The pull rod of a spring balancer ends at a bearing on a pin in a robot's arm. This part joins the two.

- Bearing: double-row roller with its own seals, 50 × 80 × 40 mm, centred on the pin's axis and on the part's middle plane. It must not creep out sideways, and needs a way in for grease.
- Rod: 45 mm in diameter, its shoulder 100 mm from the pin's axis. Beyond the shoulder an M27 × 2 stud stands out 36 mm, the first 7 mm of it undercut.
- Pull: 31 to 61 kN, always in tension, with every swing of the arm.
- Room: a slot 62 mm wide in the arm, and 65 mm round the pin's axis, open toward the rod.
- Open to dust and splashes.
- Yearly need: 300.

The pull is always tension, so the part is a ring with a threaded shank. At 300 a year I mill it from flat C45 bar. A forging die would not pay.

The bar is 52 mm thick, which leaves 5 mm on each side in the 62 mm slot. The ring is 104 mm across, with a 12 mm wall round the bearing. Its two sides have about 1,290 mm² together: 61 kN gives 47 MPa on average, which suits a load that repeats with every swing.

The bearing is pressed in from one side against a 6 mm lip with a 72 mm opening, and a circlip groove closes the other side. An M6 hole through the wall takes a grease nipple.

The shank is 56 mm wide and meets the ring in 20 mm radii. The M27 × 2 thread is 41 mm deep, so the stud's shoulder seats before its end does, and the drill point stops about 5 mm short of the bearing.

The model, in OpenSCAD:

```openscad
// Rod eye.

$fn = 192;

eps = 0.01;

TIGHT = 0.02;
LEAD = 0.6;  // lead-in chamfers
PITCH = 2;
TAP_DRILL = 25;
NNF5010_D = 80;
NNF5010_WIDTH = 40;
EYE_D = 104;
EYE_WIDTH = 52;
EYE_NECK = 56;
EYE_SHANK = 100;
EYE_SHOULDER = 72;
CIRCLIP_D = 83.5;  // DIN 472, for a bore of 80
CIRCLIP_GROOVE = 2.65;
ROD_STUD = 36;
ROD_THREAD = 27;
NIPPLE_D = 6;
NIPPLE_DEPTH = 13;
NIPPLE_ANGLE = 235;
NECK_FILLET = 20;

// Tapped hole down from z = 0, with the drill's point at its end
module tapped_hole(d, depth, pitch, tap_drill) {
    r = d / 2;
    core = tap_drill / 2;
    deep = depth + 3 * pitch;  // how deep the drill's full diameter goes
    rotate_extrude()
        polygon([
            [0, eps], [r, eps], [r, -depth], [core, -depth],
            [core, -deep], [0, -deep - core / tan(59)]
        ]);
}

// Bearing seat down from z = 0, with a lead-in chamfer at its mouth
module seat(d, depth, lead) {
    r = d / 2;
    rotate_extrude()
        polygon([
            [0, 1], [r + lead, 1], [r + lead, 0], [r, -lead],
            [r, -depth], [0, -depth]
        ]);
}

module eye_outline() {
    offset(r = -NECK_FILLET) offset(delta = NECK_FILLET)
        union() {
            circle(d = EYE_D);
            translate([-EYE_SHANK, -EYE_NECK / 2])
                square([EYE_SHANK, EYE_NECK]);
        }
}

difference() {
    translate([0, 0, -EYE_WIDTH / 2])
        linear_extrude(EYE_WIDTH)
            eye_outline();

    // Bearing seat and the shoulder under it
    translate([0, 0, EYE_WIDTH / 2])
        seat(NNF5010_D - TIGHT, (EYE_WIDTH + NNF5010_WIDTH) / 2, LEAD);
    cylinder(d = EYE_SHOULDER, h = EYE_WIDTH + 2, center = true);

    // Circlip groove
    translate([0, 0, NNF5010_WIDTH / 2])
        cylinder(d = CIRCLIP_D, h = CIRCLIP_GROOVE);

    // Rod thread
    translate([-EYE_SHANK, 0, 0])
        rotate([0, -90, 0])
            tapped_hole(ROD_THREAD, ROD_STUD + 5, PITCH, TAP_DRILL);

    // Grease nipple
    rotate([0, 0, NIPPLE_ANGLE])
        translate([EYE_D / 2 - NIPPLE_DEPTH, 0, 0])
            rotate([0, 90, 0])
                cylinder(d = NIPPLE_D, h = NIPPLE_DEPTH + 1);
}
```
